Under the hot plate of a magnetic stirrer, a heater at 420 °C lies on ceramic felt 2 mm thick. We need 10,000 supports a year to press that felt up evenly. Take z = 0 at the felt's underside and x = y = 0 on the plate's axis; sizes in mm.

- Felt: 128 in diameter. The plate's rim surrounds it at 133.
- Posts, 9 in diameter, push up from below at (±36.5, ±36.5), with up to 90 N each when the plate carries 150 N.
- M4 studs pass through the posts, and another passes at (−22, 31). Heating moves the outer ones outward by 0.3.
- A disc spring, 12.5 in diameter, pushes up at the centre with 120 N round a 6 mm sleeve.
- Ceramic lead bushes, 8 in diameter with an 11 mm flange on top, hang at (±38, 0).
- Magnets turn at z = −3.5. Their field must reach a stir bar above the plate, and they must never be touched.

This disc has to be stiff within 3.5 mm of height, hot, and nearly invisible to a turning magnet. Stainless 304 is non-magnetic, so it does not short-circuit the field as mild steel would. It also conducts electricity far less well than aluminium, so eddy currents stay weak without slits.

At 2 mm thick it leaves 1.5 mm of air over the magnets. The payload of 150 N, taken at the centre of a disc supported on the posts' 51.6 mm radius, bends it about 0.15 mm. A 1 mm disc would sag 1.2 mm, over half the felt's thickness.

The 128 mm diameter backs the whole felt. Stud holes of 5 mm leave 0.5 mm a side, more than the 0.3 mm the studs move. The bush holes are 8.4 mm, so each 11 mm flange rests on a ledge 1.3 mm wide. The centre hole, 6.5 mm, clears the sleeve.

A flat disc with round holes is a single stroke of a stamping die.

The part in FreeCAD (millimetres):

```python
"""Backing plate. Its underside lies on z = 0 here, so the felt's underside is at z = 2."""

import FreeCAD as App
import Part
from FreeCAD import Vector

SIDES = (-1, 1)
POSTS = [(x * 36.5, y * 36.5) for x in SIDES for y in SIDES]
WIRE_WAYS = [(s * 38, 0) for s in SIDES]
STACK_D = 128
BACKING_T = 2
PLATE_EARTH = (-22, 31)
STUDS = [*POSTS, PLATE_EARTH]
STUD_HOLE, FLANGE_HOLE = 5, 6.5
LEAD_BUSH_HOLE = 8.4

disc = Part.makeCylinder(STACK_D / 2, BACKING_T)
holes = []
for places, d in (([(0, 0)], FLANGE_HOLE), (STUDS, STUD_HOLE), (WIRE_WAYS, LEAD_BUSH_HOLE)):
    for x, y in places:
        holes.append(Part.makeCylinder(d / 2, BACKING_T + 2, Vector(x, y, -1)))

result = disc.cut(holes)
Part.show(result)
```
